This is the lower outer surface of a camera aircraft's right wing panel, from 160.3 to 1,235.5 mm out from the centreline. Positions run aft from the nose and out from the centreline. The section goes from 320 to 683 mm aft at 160 out, and from 913 to 1,097 aft at 1,240 out, and bulges 22 and 14 mm below its chord. Ribs and spanwise webs, 25 to 36 mm apart over most of the inner wing, are glued inside. A control surface starts 854 mm out; its hinge line runs from 868 aft there to 1,031 aft at 1,233 out. A 55 x 43 mm servo cover is centred 812 aft, 877 out, and a fin screw is driven from below at 958 aft, 1,227 out. It flies in sun and rain, with air loads near 0.4 kPa, and 60 are needed a year.

More than a metre long, smooth outside and only slightly hollow: this shape suits vacuum forming over one cheap mould. The bulge is open and shallow, so the sheet draws evenly and lifts off. I take ASA because it stands sunlight, and it is painted as well.

The webs support it every few centimetres, so 0.8 mm is enough for 0.4 kPa, and the skin weighs about 0.27 x 0.0008 x 1,070 = 0.23 kg. All edges and openings are routed after forming. The bay for the control surface begins 2.5 mm inboard of it, and its edge runs 5 mm ahead of the hinge line, with a 3 mm radius in the corner. The servo opening is 56 x 44 mm, which leaves 0.5 mm round the cover. An 8 mm slot, open at the tip, lets the fin's screw and driver in.

The model, in FreeCAD:

```python
"""Right lower skin."""

import math
import FreeCAD as App
import Part
from FreeCAD import Vector

SEAM = 0.3
JOINT_Y, TIP_Y = 160, 1240
ROOT = (-320, -21, -683, -24.5, 30, 22)
TIP = (-913, -14.5, -1097, -12.5, 18, 14)
FOIL = [(0, 0), (0, 0.5), (0.04, 1.59), (0.11, 0.96), (0.6, 0.75), (1, 0)]  # Bezier points: share of the chord, share of the height
EDGE = 0.85
SKIN = 0.8
PANEL_Y, TIP_END = (JOINT_Y + SEAM, 1235.5), 1242
ELEVON_Y = (854, 1233)
HINGE_X = (-868, -1031)
ELEVON_GAP = 2.5
SHROUD = 5
COVER_X, COVER_Y = (-784, -840), (855, 899)
FIN_SCREW = (-958, 1227)


def foil_point(y, u, face, inset=0):
    """The left wing's upper (face 1) or lower (-1) surface; u runs from 0 at the nose to 1 at the trailing edge."""
    def outer(y, u):
        nose_x, nose_z, tail_x, tail_z, above, below = (a + (b - a) * (y - JOINT_Y) / (TIP_Y - JOINT_Y) for a, b in zip(ROOT, TIP))
        s, f = (sum(math.comb(5, k) * u ** k * (1 - u) ** (5 - k) * p[i] for k, p in enumerate(FOIL)) for i in (0, 1))
        return Vector(nose_x + s * (tail_x - nose_x), y, nose_z + s * (tail_z - nose_z) + face * (f * (above if face > 0 else below) + s * EDGE))
    p = outer(y, u)
    normal = (outer(y + 1, u) - p).cross(outer(y, u + 1e-5) - outer(y, u - 1e-5)).normalize() * face
    return p - Vector(normal.x, 0, normal.z) * (inset / (normal.x ** 2 + normal.z ** 2))


def foil_u(x, y):
    low, high = 0, 1
    for _ in range(22):
        u = (low + high) / 2
        low, high = (u, high) if foil_point(y, u, 1).x > x else (low, u)
    return u


def foil_middle(y, u):
    return (foil_point(y, u, 1) + foil_point(y, u, -1)) * 0.5


def spline(points):
    curve = Part.BSplineCurve()
    curve.interpolate(Points=points, Parameters=[float(k) for k in range(len(points))])
    return curve


def foil_edge(t, face, inset=0):
    """A section of the ruled panel; t is 0 at its root and 1 at its tip."""
    root, tip = ([foil_point(y, k / 20, face, inset) for k in range(21)] for y in PANEL_Y)
    return spline([a + (b - a) * t for a, b in zip(root, tip)])


def hinge_point(y):
    x = HINGE_X[0] + (HINGE_X[1] - HINGE_X[0]) * (y - ELEVON_Y[0]) / (ELEVON_Y[1] - ELEVON_Y[0])
    return Vector(x, y, foil_middle(y, foil_u(x, y)).z)


HINGE_WAY = (hinge_point(ELEVON_Y[1]) - hinge_point(ELEVON_Y[0])).normalize()


def shroud_x(y):
    return hinge_point(y).x + SHROUD / HINGE_WAY.y


def elevon_bay():
    """What the skins leave free for the elevon, in plan."""
    y0, y1 = ELEVON_Y[0] - ELEVON_GAP, TIP_END + 10
    corners = [(shroud_x(y0), y0), (shroud_x(y1), y1), (-1200, y1), (-1200, y0)]
    outline = Part.makePolygon([Vector(x, y, -60) for x, y in corners + corners[:1]])
    bay = Part.Face(outline).extrude(Vector(0, 0, 120))
    return bay.makeFillet(3, [max(bay.Edges, key=lambda e: e.CenterOfMass.x)])


def cover_opening():
    width, length = COVER_X[0] - COVER_X[1], COVER_Y[1] - COVER_Y[0]
    opening = Part.makeBox(width, length, 120, Vector(COVER_X[1], COVER_Y[0], -60))
    return opening.makeFillet(4, [e for e in opening.Edges if e.BoundBox.ZLength > 100])


def fin_screw_slot():
    x, y0, y1, r = FIN_SCREW[0], FIN_SCREW[1], FIN_SCREW[1] + 16, 4
    a, b = Vector(x - r, y0, -60), Vector(x + r, y0, -60)
    c, d = Vector(x + r, y1, -60), Vector(x - r, y1, -60)
    outline = Part.Wire([
        Part.Arc(a, Vector(x, y0 - r, -60), b).toShape(),
        Part.LineSegment(b, c).toShape(),
        Part.Arc(c, Vector(x, y1 + r, -60), d).toShape(),
        Part.LineSegment(d, a).toShape(),
    ])
    return Part.Face(outline).extrude(Vector(0, 0, 120))


def lower_skin():
    # The sheet runs on past the tip; the plan trims it there and makes the openings
    sections = []
    for t in (0, 1.01):
        outer, inner = foil_edge(t, -1), foil_edge(t, -1, SKIN)
        sections.append(Part.Wire([
            outer.toShape(),
            Part.LineSegment(outer.EndPoint, inner.EndPoint).toShape(),
            inner.toShape(),
            Part.LineSegment(inner.StartPoint, outer.StartPoint).toShape(),
        ]))
    sheet = Part.makeLoft(sections, True, True)
    plan = Part.makeBox(900, PANEL_Y[1] - 100, 120, Vector(-1150, 100, -60))
    for opening in (elevon_bay(), cover_opening(), fin_screw_slot()):
        plan = plan.cut(opening)
    return sheet.common(plan.Solids[0]).Solids[0]


piece = lower_skin()

result = piece.mirror(Vector(0, 0, 0), Vector(0, 1, 0))
Part.show(result)
```
